We need the piece between a robot's last drive and its tool flange. Take z = 0 at the drive's output face, in mm.

The output has a 58 pilot, eight M4 threads on a 48 circle and a 4 mm pin at radius 24, 22.5°, standing 4 proud. Cables come through its middle, 35 wide. A fixed steel rim, 85 across, surrounds it up to z = -6.5, its inner step and screw heads up to -3, and an 85 × 89 × 3 seal must sit round that. The wrist ends at z = -14.

The flange lands at z = 11.5 and centres by its own 84 recess. It has seven M3 screws at radius 38, every 45° except 225°, and a 4 mm pin hole at 225°, radius 36.5. A clear ring, 84.2 bore, fills z = 5 to 10 and can't bear load. Lamps on a 65 round board at z = 12, on two M3 spacers at radius 28.5, must light it from inside. The drive peaks at 101 N m. 300 a year.

Nearly every face here is round and must run true to the drive, so I turn the piece from 6061. It is 92 across.

The clear ring can't carry the flange, so a crown does, standing up inside it to z = 11.5. Four slots 16 wide, milled right across, leave eight posts with windows between them for the light. Seven posts take the M3 screws and the eighth a dowel. At about 2.2 kN each the screws pass 7 × 2.2 × 38 × 0.15 = 88 N m by friction; the dowel takes the rest of the 101.

A 6 mm floor lies under the M4 heads, and a 66 bore above it leaves room for the lamps under the board. The output's pilot centres the collar, while a radial slot for the pin only sets its angle. The skirt reaches down to z = -13 round the seal. Its wall is just 1.5 there, which is the price of a 92 outside.

The part in build123d (millimetres):

```python
"""Tool collar. The drive's output face, z = 0 in the brief, lies at z = 175 here."""

import math
from dataclasses import dataclass
from build123d import *

SEAM6 = 161
GAP = 1  # between two links
PITCH = {2: 0.4, 3: 0.5, 4: 0.7, 5: 0.8, 6: 1, 8: 1.25, 12: 1.75}
CORE = {2: 1.6, 3: 2.5, 4: 3.3, 5: 4.2, 6: 5, 8: 6.8}
CLEAR = {2: 2.4, 3: 3.4, 4: 4.5, 5: 5.5, 6: 6.6, 8: 9, 12: 13.5}
HEAD = {2: 3.8, 3: 5.5, 4: 7, 5: 8.5, 6: 10, 8: 13, 12: 18}
PILOT_PLAY = 0.1
LEAD_IN = 0.5
COLLAR_D = 92
LIGHT_Z = 180
FLANGE_SCREW_R = 38
FLANGE_THREAD = 5.5
CROWN_D, CROWN_TOP, CROWN_WINDOW, CROWN_DOWEL_R = 84, 186.5, 16, 36.5  # the collar's crown carries the flange, inside the light ring
TOOL_ROOM_D = 66
TOOL_POST_R = 28.5
PORT_ANGLE = 225
BEARING_W = 7
BEARING_SECTION = 6
JOINT_SEAL_W, JOINT_SEAL_SECTION = 3, 2
SPIGOT, HUB_OUT, WEB, AIR, PLATE, PLATE_LEDGE, PLATE_THREAD, SLEEVE_WALL = 2.5, 3, 12, 1.5, 10, 0.4, 7, 3
CARRIER_H = 12
CARRIER_FLOOR = 5
PAD_T = 0.5
BOARD_T = 1.6
RING_PLAY = 0.6
SHIM_T = 0.2  # the friction shim under the flexspline's boss
KEEPER_ANGLE = 15
DOWEL_D = 4
DOWEL_IN = 6
DOWEL_SLOT = 5
SLOT_DEEP = 6
READER_T = 2
CODE_GAP = 0.8
CODE_SEAT = 1.5
LEAD = 4
STANDOFF_H = 6


@dataclass(frozen=True)
class Board:
    """A drive board, seen from behind the cartridge. Its sockets stand at (radius, bearing); the harness's are in the order power, supply, data."""

    name: str
    d: float
    bore: float
    pcd: float
    notch: float
    notch_w: float
    tube: tuple  # for the cables that go down the cable tube
    link: tuple  # for those that stay in the link
    motor: tuple
    brake: tuple
    encoder: tuple
    phases: tuple  # where the motor's leads end, along its socket
    power: float  # diameter of the power cable
    lay: float  # the three cables lie on this radius
    bearings: tuple  # and at these bearings, in the strain relief
    bundle: float
    anchor_t: float
    amps: float  # crest of the phase current that bridge and motor plug are held to

    holes = property(lambda b: ring(b.pcd / 2, 3, 30))
    anchor_top = property(lambda b: BOARD_T + STANDOFF_H + b.anchor_t)
    anchor_hole = property(lambda b: b.bore - 1)
    cables = property(lambda b: (b.power, LEAD, LEAD))
    lanes = property(lambda b: [polar(b.lay, bearing) for bearing in b.bearings])


SMALL_BOARD = Board("Small", d=69, bore=14, pcd=52, notch=17.5, notch_w=7, tube=((27.5, 296), (29.5, 330), (30, 58)), link=((27.5, 244), (29.5, 7), (30, 212)),
                    motor=(27, 178), brake=(23, 55), encoder=(15, 32), phases=(0,), power=LEAD, lay=2.7, bearings=(250, 10, 130), bundle=9.5, anchor_t=1.5, amps=15)


@dataclass(frozen=True)
class Drive:
    """One size of cartridge. z runs toward the output, from the face that seats on the casting."""

    name: str
    # strain wave cup set
    size: int
    ratio: int
    gear_od: float
    gear_w: float
    gear_pcd: float
    gear_n: int
    cup: float
    spigot: float
    cord: float
    boss_d: float
    boss_t: float
    boss_bore: float
    boss_pcd: float
    boss_n: int
    boss_bolt: int
    bolt: int
    # crossed roller bearing and its seat
    ring_od: float
    ring_w: float
    ring_pcd: float
    ring_n: int
    ring_spigot: float
    roller_d: float
    flange: float
    shelf: float
    pilot: float
    pilot_l: float
    sink: float
    # output
    hub_d: float
    hub_web: float
    out_pcd: float
    out_n: int
    out_bolt: int
    floor: float
    window: float
    # motor
    stator: float
    stack: float
    coil: float
    gap_d: float
    rotor_bore: float
    rim: float
    slots: int
    lead_r: float
    # shaft, tube, brake, board
    journal: float
    nose: float
    clip: tuple
    tail_bearing: tuple
    tube_bore: float
    tube_flange: float
    brake_d: float
    brake_l: float
    board: Board
    # screw lengths: mounting, keeper, spline, flexspline, output, brake
    lengths: tuple
    # data sheets: N m at the output and the gear's repeated peak; the motor's N m, rpm, A and peak N m; the brake's N m
    rated: float
    gear_peak: float
    motor: tuple
    hold: float
    # grams: circular spline, flexspline, wave generator; stack, windings, magnets; output bearing; brake
    grams: tuple

    peak = property(lambda d: round(d.rated * d.board.amps / d.motor[2]))  # at the board's current limit
    teeth_d = property(lambda d: 2.54 * d.size)
    stacked = property(lambda d: d.ring_pcd == d.gear_pcd)  # one circle of screws runs through bearing, gear and sleeve
    ring_z = property(lambda d: d.flange + d.stacked * (d.gear_w + d.cup + SHIM_T))
    ring_top = property(lambda d: d.ring_z + d.ring_w)
    ring_seat = property(lambda d: d.ring_top - d.bolt - 0.5)
    seal_z = property(lambda d: d.ring_seat - 3)
    out = property(lambda d: d.ring_top + HUB_OUT)
    boss_front = property(lambda d: d.ring_z - SHIM_T)
    gear_front = property(lambda d: d.boss_front - d.cup)
    gear_rear = property(lambda d: d.gear_front - d.gear_w)
    web_front = property(lambda d: d.gear_rear - SPIGOT - 0.5)
    web_rear = property(lambda d: d.web_front - WEB)
    stack_front = property(lambda d: d.web_rear - AIR - d.coil)
    stack_rear = property(lambda d: d.stack_front - d.stack)
    plate_front = property(lambda d: d.stack_rear - d.coil - AIR)
    plate_rear = property(lambda d: d.plate_front - PLATE)
    brake_rear = property(lambda d: d.plate_rear - d.brake_l)
    carrier_rear = property(lambda d: d.brake_rear - CARRIER_H)
    board_z = property(lambda d: d.carrier_rear - PAD_T)
    board_top = property(lambda d: d.board_z - BOARD_T)
    tube_end = property(lambda d: d.carrier_rear + 0.5)
    tube = property(lambda d: d.tail_bearing[0] + 1)
    sleeve_d = property(lambda d: d.stator + 2 * SLEEVE_WALL)
    plate_d = property(lambda d: d.stator + 2 * PLATE_LEDGE)
    bearing_d = property(lambda d: d.journal + 2 * BEARING_SECTION)
    tail = property(lambda d: d.journal - 1)
    shaft_bore = property(lambda d: d.tube + 2)
    brake_pcd = property(lambda d: d.brake_d - 8)
    reader_d = property(lambda d: d.tail + 19)
    reader_pcd = property(lambda d: d.tail + 13)
    notch = property(lambda d: d.reader_d / 2 - 4)
    lead_way = property(lambda d: d.board.notch_w)
    cup_wall = property(lambda d: round(0.012 * d.teeth_d, 1))
    race_z = property(lambda d: d.ring_z + d.ring_w / 2 - 1)
    roller = property(lambda d: d.roller_d / math.sqrt(2))
    race_moment = property(lambda d: round(0.0333 * d.roller_d * d.hub_d ** 2, -1))  # static, N m
    seal_seat = property(lambda d: d.ring_od + 2 * JOINT_SEAL_SECTION)
    out_thread = property(lambda d: d.lengths[4] - d.floor + 2.5)
    disc_r = property(lambda d: d.lead_r - d.lead_way / 2 - 3)
    boss_rear = property(lambda d: d.boss_front - d.boss_t)
    tube_top = property(lambda d: d.ring_z + 3)
    nose_end = property(lambda d: d.gear_front + d.clip[1] + 2.5)
    tail_start = property(lambda d: d.plate_front - BEARING_W - 1.5)
    reader_z = property(lambda d: d.carrier_rear + CARRIER_FLOOR)
    code_z = property(lambda d: d.reader_z + READER_T + CODE_GAP)
    code_step = property(lambda d: d.brake_rear - CODE_SEAT - CODE_GAP)
    back_r = property(lambda d: (d.out_pcd + HEAD[d.out_bolt]) / 2 + 1)
    mount_thread = property(lambda d: d.lengths[0] - d.ring_seat + 1.5)
    gear_thread = property(lambda d: d.lengths[2] - d.shelf - d.gear_w + 1.5)
    mount_holes = property(lambda d: ring(d.ring_pcd / 2, d.ring_n))
    keeper_holes = property(lambda d: ring(d.ring_pcd / 2, 2, KEEPER_ANGLE))
    gear_holes = property(lambda d: [] if d.stacked else ring(d.gear_pcd / 2, d.gear_n))
    boss_holes = property(lambda d: ring(d.boss_pcd / 2, d.boss_n))
    out_holes = property(lambda d: ring(d.out_pcd / 2, d.out_n))
    dowel_angle = property(lambda d: 180 / d.out_n)
    dowel_hole = property(lambda d: ring(d.out_pcd / 2, 1, d.dowel_angle))
    brake_holes = property(lambda d: ring(d.brake_pcd / 2, 3))
    reader_holes = property(lambda d: ring(d.reader_pcd / 2, 2, 30))

    def seat_dowel(self, clock=0):
        return ring(self.ring_pcd / 2, 1, clock + 90 + 180 / self.ring_n)


SMALL = Drive("Small", size=20, ratio=100, gear_od=70, gear_w=7.5, gear_pcd=62, gear_n=16, cup=21.3, spigot=54, cord=1, boss_d=32, boss_t=4.5, boss_bore=16, boss_pcd=24, boss_n=8, boss_bolt=4, bolt=3,
              ring_od=85, ring_w=13, ring_pcd=78, ring_n=8, ring_spigot=68, roller_d=5, flange=5, shelf=6.5, pilot=71, pilot_l=14, sink=7,
              hub_d=58, hub_web=5, out_pcd=48, out_n=8, out_bolt=4, floor=6, window=35,
              stator=60, stack=14, coil=4.5, gap_d=43, rotor_bore=33, rim=1.8, slots=18, lead_r=24.75,
              journal=25, nose=22, clip=(21, 1.2), tail_bearing=(15, 21), tube_bore=12.5, tube_flange=6, brake_d=60, brake_l=12, board=SMALL_BOARD,
              lengths=(20, 14, 20, 16, 12, 25), rated=52, gear_peak=105, motor=(0.7, 4000, 7.7, 2), hold=0.8, grams=(130, 56, 84, 95, 82, 69, 480, 180))


def ring(r, n, start=0):
    """n points on a circle."""
    return [(r * math.cos(a), r * math.sin(a)) for a in (math.radians(start + 360 * k / n) for k in range(n))]


def polar(r, angle):
    return ring(r, 1, angle)[0]


def lathe(profile, plane=Plane.XY):
    """A body of revolution about the plane's normal, from corners (r, z) or (r, z, corner radius)."""
    with BuildPart() as body:
        with BuildSketch(Plane(plane.origin, plane.x_dir, -plane.y_dir)):
            add(outline(profile))
        revolve(axis=Axis(plane.origin, plane.z_dir))
    return body.part


def outline(corners):
    """A flat shape from corners (x, y) or (x, y, corner radius)."""
    area = sum(a[0] * b[1] - a[1] * b[0] for a, b in zip(corners, [*corners[1:], corners[0]]))
    with BuildSketch() as shape:
        Polygon(*[c[:2] for c in (corners if area > 0 else corners[::-1])], align=None)
        for x, y, radius in (c for c in corners if len(c) > 2):
            fillet(shape.vertices().sort_by_distance((x, y, 0))[0], radius)
    return shape.sketch


def tube(outer, inner, z0, z1, plane=Plane.XY):
    return lathe([(inner / 2, z0), (outer / 2, z0), (outer / 2, z1), (inner / 2, z1)], plane)


def drill_depth(m, thread):
    return thread + 1.5 * PITCH[m] + 0.3


def sink(tool, plane, points):
    """Cuts a tool's shape at each point of a plane, in the part being built."""
    with Locations(plane):
        with Locations(*points):
            add(tool, mode=Mode.SUBTRACT)


def drilled(plane, points, d, deep):
    sink(tube(d, 0, -deep, 0), plane, points)


def slotted(plane, points, width, deep, angle):
    """Slots for dowels: they leave room along the angle, and bear across it."""
    with BuildPart() as slot:
        with BuildSketch():
            SlotOverall(DOWEL_SLOT, width, rotation=angle)
        extrude(amount=-deep)
    sink(slot.part, plane, points)


def tapped(plane, points, m, thread):
    deep = drill_depth(m, thread)
    sink(lathe([(0, 0), (m / 2, 0), (m / 2, -thread), (CORE[m] / 2, -thread), (CORE[m] / 2, -deep), (0, -deep)]), plane, points)


def level(z, up=1):
    return Plane((0, 0, z), (1, 0, 0), (0, 0, up))


SEAT6 = level(SEAM6 - SMALL.sink)
COLLAR_TOP = SEAT6.origin.Z + SMALL.out + SMALL.floor
FLANGE_SCREWS = ring(FLANGE_SCREW_R, 8, PORT_ANGLE)[1:]
TOOL_POSTS = ring(TOOL_POST_R, 2, 112.5)
CROWN_DOWEL, WINDOW_ANGLES = ring(CROWN_DOWEL_R, 1, PORT_ANGLE), [PORT_ANGLE + 22.5 + 45 * k for k in range(4)]


def link_bore(d):
    """Seat of the joint seal, skirt over the bearing, pilot on its inner ring, and the window for the cables."""
    r, p, mouth, step = (d.ring_od + RING_PLAY) / 2, d.hub_d / 2, d.sink + GAP, d.ring_top + 0.5
    seat, stop = d.seal_seat / 2, d.seal_z + JOINT_SEAL_W / 2
    return [(seat + LEAD_IN, mouth), (seat, mouth + LEAD_IN), (seat, stop), (r, stop), (r, step), (p + LEAD_IN, step), (p, step + LEAD_IN), (p, d.out), (d.window / 2, d.out)]


def output_slot(d, seat):
    """The pilot centres the link; the dowel only clocks it, in a slot that points at the axis."""
    slotted(seat.offset(d.out + SLOT_DEEP), d.dowel_hole, DOWEL_D, SLOT_DEEP, d.dowel_angle)


def collar_profile():
    r, room, crown, c = COLLAR_D / 2, TOOL_ROOM_D / 2, (CROWN_D - PILOT_PLAY) / 2, LEAD_IN
    bore = [(x, z + SEAT6.origin.Z) for x, z in link_bore(SMALL)]
    return [*bore, (SMALL.window / 2, COLLAR_TOP), (room, COLLAR_TOP), (room, CROWN_TOP),
            (crown - c, CROWN_TOP), (crown, CROWN_TOP - c), (crown, LIGHT_Z), (r, LIGHT_Z), (r, SEAM6 + GAP + c), (r - c, SEAM6 + GAP)]


with BuildPart() as collar:
    add(lathe(collar_profile()))
    drilled(level(COLLAR_TOP), SMALL.out_holes, CLEAR[SMALL.out_bolt], SMALL.floor)
    output_slot(SMALL, SEAT6)
    with BuildSketch(level(COLLAR_TOP)):  # the lamps shine out between the posts that are left
        for angle in WINDOW_ANGLES:
            Rectangle(COLLAR_D, CROWN_WINDOW, rotation=angle)
    extrude(amount=CROWN_TOP - COLLAR_TOP, mode=Mode.SUBTRACT)
    tapped(level(CROWN_TOP), FLANGE_SCREWS, 3, FLANGE_THREAD)
    drilled(level(CROWN_TOP), CROWN_DOWEL, DOWEL_D, DOWEL_IN)
    tapped(level(COLLAR_TOP), TOOL_POSTS, 3, PLATE_THREAD)

result = collar.part
```
